- Holds two small vacuum pumps in a sheet-metal box so that their vibration doesn't reach the box.
- Datum: the middle of the box's floor. Inside, the box is 197 × 117 mm; its opening under the lid is 166 × 117 mm. In use the box is tilted by up to 90°, with any of its walls down.
- Four rubber buffers stand at x ±70, y ±40. Each is 15 mm across and 15 mm high, of 55 Shore A rubber, with an M4 stud, 10 mm long, on top.
- Each pump weighs 0.6 kg and runs at 3,000 rpm. The pumps sit at x ±32 and reach from y −50 to 50, and their terminal covers to 56.
- Each pump has four M4 threads, 8 mm deep, in its foot. For the pair they lie at x ±14 and ±50, y −42 and −14.
- Both pumps should go in and come out together for service.
- Damp air; 300 a year.

Both pumps sit on one plate, so they are built up on the bench and lowered onto the buffers as a unit. The plate also ties their masses together above the rubber.

It measures 160 × 104 mm, which carries the pumps up to their terminals, but for 1 mm at their backs, and leaves 6.5 mm to the long walls and 18.5 mm to the short ones. The terminal covers and the pumps' backs come closest to a wall, with 5.5 mm of room each. Twelve 4.5 mm holes serve everything: four for the buffers' studs, eight for the pumps. The pump screws go in from below, and their heads sit in the 15 mm space that the buffers give.

At 3 mm thick, an M4 × 8 screw reaches 5 mm into the pump's 8 mm thread, and the 10 mm studs keep 7 mm for a serrated flange nut. It runs on freely, where a lock nut's nylon ring would twist the buffers' soft rubber.

A flat S235 blank needs only the laser. Zinc plating protects the cut edges and the holes in damp air.

The plate is drawn for softer buffers than the brief's, in other places. At about 50 N/mm each, the brief's buffers let the 1.6 kg of pumps and plate bounce at some 56 Hz, so close to the pumps' 50 Hz that the rubber magnifies their shaking. The box's designer is therefore asked for buffers 10 mm across, 15 mm high and 40 Shore A, about 10 N/mm each, with the same M4 threads and studs: that brings the bounce down to 25 Hz, and about a third of the shaking force still reaches the box. Near the plate's corners, though, they would let it rock from pump to pump at some 43 Hz, again too close to 50 Hz. So the plate has two of its buffer holes at x ±70, y 0 and two at x 0, y ±40, where a slim socket still reaches the nuts between the pumps, and the box's designer is asked to move the box's studs to match. Only two buffers then resist this rocking, which falls to some 31 Hz, and about two thirds of it still reaches the box. The mount thus weakens the vibration but doesn't keep all of it from the box, as the brief wants. Until the box's designer has agreed to the new buffers and their places, the plate shouldn't be made: it doesn't fit the buffers where the brief has them.

The soft buffers sag some 2.7 mm at the terminal covers when a long wall is down. Where the brief places the pumps, the covers have only 2.5 mm of room and would touch the wall. So the eight pump holes lie 3 mm further back, at y −45 and −17, which leaves the covers 2.8 mm to shake in.

The model, in FreeCAD:

```python
"""Pump carrier. z = 0 is its underside, 15 mm above the box's floor."""

import FreeCAD as App
import Part
from FreeCAD import Vector

PUMP_X = 32
PUMP_CASE_Y = -31  # leaves pumps and terminal covers equal room to the long walls
PUMP_SCREWS = (18, 14)
CARRIER = (160, 104, 3)
CARRIER_CORNER = 6
BUFFERS = [(70, 0), (-70, 0), (0, 40), (0, -40)]  # at the corners they would let the plate rock near the pumps' 50 Hz


def corners(x, y):
    return [(x, y), (-x, y), (-x, -y), (x, -y)]


PUMP_FEET = [(x, PUMP_CASE_Y + y) for x, y in corners(*PUMP_SCREWS)]
CARRIER_SCREWS = [(side * PUMP_X + x, y) for side in (1, -1) for x, y in PUMP_FEET]

carrier = Part.makeBox(*CARRIER, Vector(-CARRIER[0] / 2, -CARRIER[1] / 2, 0))
upright = [e for e in carrier.Edges if abs(e.BoundBox.ZLength - CARRIER[2]) < 0.01]
carrier = carrier.makeFillet(CARRIER_CORNER, upright)

holes = [
    Part.makeCylinder(4.5 / 2, CARRIER[2] + 2, Vector(x, y, -1))
    for x, y in BUFFERS + CARRIER_SCREWS
]
carrier = carrier.cut(holes)

result = carrier
Part.show(result)
```
